A robot's tray tips about a servo-driven wrist. A side plate on the tray carries the outer bearing of that wrist; the opposite side needs a matching plate for add-ons. Two plates, one robot.

From the wrist's axis:
- Bearing: 14 mm outside, 5 mm long, with a 15.6 mm flange that rests on the outer face. It must not work loose.
- The tray offers a flat plastic face with two pilot holes for 2.9 mm tapping screws, 24 mm below the axis, one 12 mm ahead of it and one 4 mm behind.
- The tray's own side wall begins 28.2 mm below the axis, in the same plane.
- A push of 14 N may act at the bearing, in the plate's plane.
- Students will tie leads and fix small sensors to it on an 8 mm grid, over at least 45 x 45 mm.
- Close behind the plates, 3.5 mm from their inner faces, the robot's arm swings on the bearing's side and the tray's jaw on the other. The screw heads on both pass at 1.3 mm.
- The lift carries it, so keep it light.

Everything here lies in one plane, so it is a laser-cut plate, 3 mm 6061-T6, 56 x 64 mm with 3 mm corners. Its lower edge is 28 mm below the axis and just clears the tray's wall.

A laser edge is too rough to hold a bearing. The seat is cut small and reamed to 13.986 mm, slightly under the bearing, with a 0.3 mm lead-in on the outer face. I cut it in both plates, so the two are one part and either fits either side.

Fifty holes of 4 mm cover the rest on the 8 mm grid. They take ties and sensors and remove about 5 g of 29 g. Nuts and the locks of ties go on the outside, since a 4 mm lock nut inside would strike the arm or the jaw. Holes that the screw heads of arm and jaw pass stay empty. I leave out those within 11 mm of the axis, so the bearing's seat and flange have sound metal round them.

Two grid holes fall on the tray's pilots. A push of 14 N at the bearing, along the line of the screws, turns the plate about them with 14 x 24 / 16 = 21 N on each screw. Each also takes half the push, 7 N at right angles to that, which makes 22 N. In the worst direction, some 25 degrees off that line, the rear screw takes 24 N.

CAD program (build123d, mm):

```python
"""Grid plate."""

from math import hypot
from build123d import *

GRID = 8
BORE = 14
BEARING_SEAT = BORE - 0.014  # N7, with retaining compound
EDGE = 0.3
PLATE = 3
GRID_PLATE = (-40, 16, -28, 36)
CUT = Mode.SUBTRACT
STANDING = (Align.CENTER, Align.CENTER, Align.MIN)


def cylinders(d, z0, z1, points=((0, 0),), mode=Mode.ADD, plane=Plane.XY):
    with Locations(*(plane.location * Pos(x, y, z0) for x, y in points)):
        Cylinder(d / 2, z1 - z0, align=STANDING, mode=mode)


def holes(d, z0, z1, points=((0, 0),), plane=Plane.XY):
    cylinders(d, z0, z1, points, CUT, plane)


def outline(points, radius=0, plane=Plane.XY):
    """A polygon with rounded corners."""
    turn = sum(a[0] * b[1] - a[1] * b[0] for a, b in zip(points, points[1:] + points[:1]))
    with BuildSketch(plane) as sketch:
        Polygon(*(points if turn > 0 else points[::-1]), align=None)
        if radius:
            fillet(sketch.vertices(), radius)
    return sketch.sketch


def bearing_seat(mouth):
    """A reamed bore through a plate, with its lead-in on the plane."""
    with Locations(mouth):
        CounterSinkHole(BEARING_SEAT / 2, BEARING_SEAT / 2 + EDGE, PLATE, 90)


a0, a1, b0, b1 = GRID_PLATE
with BuildPart() as part:
    extrude(outline([(a0, b0), (a1, b0), (a1, b1), (a0, b1)], 3), PLATE)
    holes(4, 0, PLATE, [(a, b) for a in range(a0 + 4, a1, GRID) for b in range(b0 + 4, b1, GRID) if hypot(a, b) > 11])
    bearing_seat(Plane.XY.offset(PLATE))

result = part.part
```
